Covers the tip of a robot's antenna, the first thing to touch a wall.

- It fits a ø4 mm glass-filled nylon rod whose last 22 mm are straight and whose end has a 0.4 mm chamfer.
- A wall meets it with up to 5.6 N. It must slide along painted walls and not dig in, with a friction coefficient below 0.35; otherwise the antenna jams and doesn't turn.
- It must not mark the wall or come off in use.
- It sits at the end of a lightly pivoted arm, so it should weigh under 1 g.
- Ten a year, indoors.

Sliding decides the material: hard nylon has a friction coefficient of about 0.3, while a rubber tip would grip the wall. At ten a year the cap is printed from PA12 powder, mouth down, with no tool to pay for.

It is a plain sleeve, 6.2 mm outside and 24 mm long. The 4.2 mm bore is 22 mm deep and takes the whole straight end of the rod, with 0.2 mm for glue. That gives about 276 mm² of bond, ample for 5.6 N. The wall is 1 mm thick and the closed end 2 mm, and the cap weighs about 0.4 g.

The closed end is rounded to 2 mm, so no edge catches or scratches. A 0.4 mm chamfer at the mouth guides the rod in.

CAD program (build123d, mm):

```python
"""Antenna cap. x = 0 is the tip of the rod."""

from build123d import *

UP = (Align.CENTER, Align.CENTER, Align.MIN)
DOWN = (Align.CENTER, Align.CENTER, Align.MAX)
GLUE_GAP = 0.2
ROD_D = 4
ROD_EDGE = 0.4
CAP_D, CAP_L, CAP_DEPTH = 6.2, 24, 22

with BuildPart() as cap:
    with Locations(Location((-CAP_DEPTH, 0, 0), (0, 90, 0))):
        Cylinder(CAP_D / 2, CAP_L, align=UP)
    fillet(cap.edges().filter_by(GeomType.CIRCLE).sort_by(Axis.X)[-1], 2)
    with Locations(Rot(0, 90, 0)):
        Cylinder((ROD_D + GLUE_GAP) / 2, CAP_DEPTH, align=DOWN, mode=Mode.SUBTRACT)
    chamfer(cap.faces().sort_by(Axis.X)[0].inner_wires()[0].edges(), ROD_EDGE)

result = cap.part
```
